Between a spraying drone's tank and its battery stands a partition that ties the two side beams together and holds things on both faces. Measure from the aircraft's upright axis at arm height: x left, y to the tail, z up.

- Side beams: flat inner walls at x = ±119, with M3 threads at y = 72, z = -11 and z = 3.
- Tank: two M4 threads at x = ±92, z = -42, whose faces lie at y = 61. Its weight stands on the side beams; these screws keep it from shifting.
- Battery shelf: hangs on the rear face from two M4 screws at x = ±74, z = -42. Its upright sheet, 1.9 mm thick, lies between the partition and the battery. It carries the 2.3 kg battery and a 0.38 kg pump, and has a second support further back. Allow 3 g.
- Battery: its front face lies at y = 65.25, from x = -66 to 66.
- Wet with farm chemicals; weight matters.
- One per aircraft, 1,500 a year.

Only 4.25 mm lies between the tank's fixings and the battery, so the partition has to be a flat sheet. I use 1.9 mm of 5052-H32, laser cut, folded and anodised. It leaves 2.35 mm in front of the battery. The shelf's sheet takes 1.9 mm of that, so only 0.45 mm stays free, and the partition can't be made thicker by more than that.

Both ends fold back into flanges that lie against the beams. Each is 26 mm high and takes two M3 screws 14 mm apart, so the sheet also resists twisting between the beams. The web is taller than the flanges, from z = -52 to 45, to reach the tank and shelf screws and to keep tank and battery apart.

The shelf's share is light: 2.7 kg x 9.81 x 3 / 2 = 40 N over two M4 screws. The tank's weight stands on the side beams and adds nothing to this. So the web can be opened up. Nine slots of 44 x 12 mm take out about 23 g (9 x 497 mm² x 1.9 mm x 2.7 g/cm³).

CAD program (FreeCAD, mm):

```python
"""Divider."""

import math
import FreeCAD as App
import Part
from FreeCAD import Vector

BEAM_X = 129
BEAM_WIDTH = 20
BEAM_HEIGHT = 32
BEAM_TOP = 12
DIVIDER_SCREW_Y, DIVIDER_SCREW_Z = 72, (-11, 3)
TANK_BACK = 58
TANK_SCREWS = [(-92, -42), (92, -42)]
INSERT_COLLAR = 3
SHEET, BEND_R = 1.9, 2
DIVIDER_Y, DIVIDER_TOP, DIVIDER_BOTTOM = TANK_BACK + INSERT_COLLAR, 45, -52
SHELF_SCREWS = [(-74, -42), (74, -42)]


def outline(points):
    """A flat face through the points; a point's third number is its own radius."""
    edges, corners = [], []
    for before, here, after in zip([points[-1], *points], points, [*points[1:], points[0]]):
        p, radius = Vector(here[0], here[1], 0), here[2] if len(here) > 2 else 0
        if not radius:
            corners.append((p,))
            continue
        a = (Vector(before[0], before[1], 0) - p).normalize()
        b = (Vector(after[0], after[1], 0) - p).normalize()
        half = a.getAngle(b) / 2
        middle = (a + b).normalize() * (radius / math.sin(half) - radius)
        corners.append((p + a * (radius / math.tan(half)), p + middle, p + b * (radius / math.tan(half))))
    for here, after in zip(corners, [*corners[1:], corners[0]]):
        if len(here) > 1:
            edges.append(Part.Arc(*here).toShape())
        edges.append(Part.LineSegment(here[-1], after[0]).toShape())
    return Part.Face(Part.Wire(edges))


def slot(a, b, width, y, depth):
    """A bar with round ends, from centre a to centre b, both at the same height."""
    (x0, z), (x1, _), r = a, b, width / 2
    wire = Part.Wire([
        Part.LineSegment(Vector(x0, y, z - r), Vector(x1, y, z - r)).toShape(),
        Part.Arc(Vector(x1, y, z - r), Vector(x1 + r, y, z), Vector(x1, y, z + r)).toShape(),
        Part.LineSegment(Vector(x1, y, z + r), Vector(x0, y, z + r)).toShape(),
        Part.Arc(Vector(x0, y, z + r), Vector(x0 - r, y, z), Vector(x0, y, z - r)).toShape(),
    ])
    return Part.Face(wire).extrude(Vector(0, depth, 0))


BEAM_BOTTOM = BEAM_TOP - BEAM_HEIGHT

BAY_WIDE = BEAM_X - BEAM_WIDTH / 2
DIVIDER_EAR = (DIVIDER_SCREW_Y + 5.5, BEAM_BOTTOM + 3, BEAM_TOP - 3)  # end, bottom and top of the flanges
DIVIDER_PLAN = [(-110, DIVIDER_EAR[1]), (-104, DIVIDER_BOTTOM, 6), (104, DIVIDER_BOTTOM, 6), (110, DIVIDER_EAR[1]), (130, DIVIDER_EAR[1]), (130, DIVIDER_EAR[2]), (110, DIVIDER_EAR[2]), (96, DIVIDER_TOP, 6), (-96, DIVIDER_TOP, 6), (-110, DIVIDER_EAR[2]), (-130, DIVIDER_EAR[2]), (-130, DIVIDER_EAR[1])]
DIVIDER_SLOTS = [((x - 16, z), (x + 16, z), 12) for x in (-58, 0, 58) for z in (-16, 6, 28)]


def make_divider():
    inside = BAY_WIDE - SHEET
    section = outline([
        (-BAY_WIDE, DIVIDER_EAR[0]),
        (-BAY_WIDE, DIVIDER_Y, BEND_R + SHEET),
        (BAY_WIDE, DIVIDER_Y, BEND_R + SHEET),
        (BAY_WIDE, DIVIDER_EAR[0]),
        (inside, DIVIDER_EAR[0]),
        (inside, DIVIDER_Y + SHEET, BEND_R),
        (-inside, DIVIDER_Y + SHEET, BEND_R),
        (-inside, DIVIDER_EAR[0]),
    ])
    section.translate(Vector(0, 0, DIVIDER_BOTTOM))
    sheet = section.extrude(Vector(0, 0, DIVIDER_TOP - DIVIDER_BOTTOM))

    plan = outline(DIVIDER_PLAN)
    plan.Placement = App.Placement(Vector(0, 50, 0), App.Rotation(Vector(1, 0, 0), 90))
    divider = sheet.common(plan.extrude(Vector(0, 40, 0)))

    cuts = [slot(a, b, width, 50, 20) for a, b, width in DIVIDER_SLOTS]
    for x, z in TANK_SCREWS + SHELF_SCREWS:
        cuts.append(Part.makeCylinder(4.5 / 2, 20, Vector(x, 50, z), Vector(0, 1, 0)))
    for z in DIVIDER_SCREW_Z:
        cuts.append(Part.makeCylinder(3.4 / 2, 260, Vector(-130, DIVIDER_SCREW_Y, z), Vector(1, 0, 0)))
    return divider.cut(cuts).removeSplitter()


result = make_divider()
Part.show(result)
```
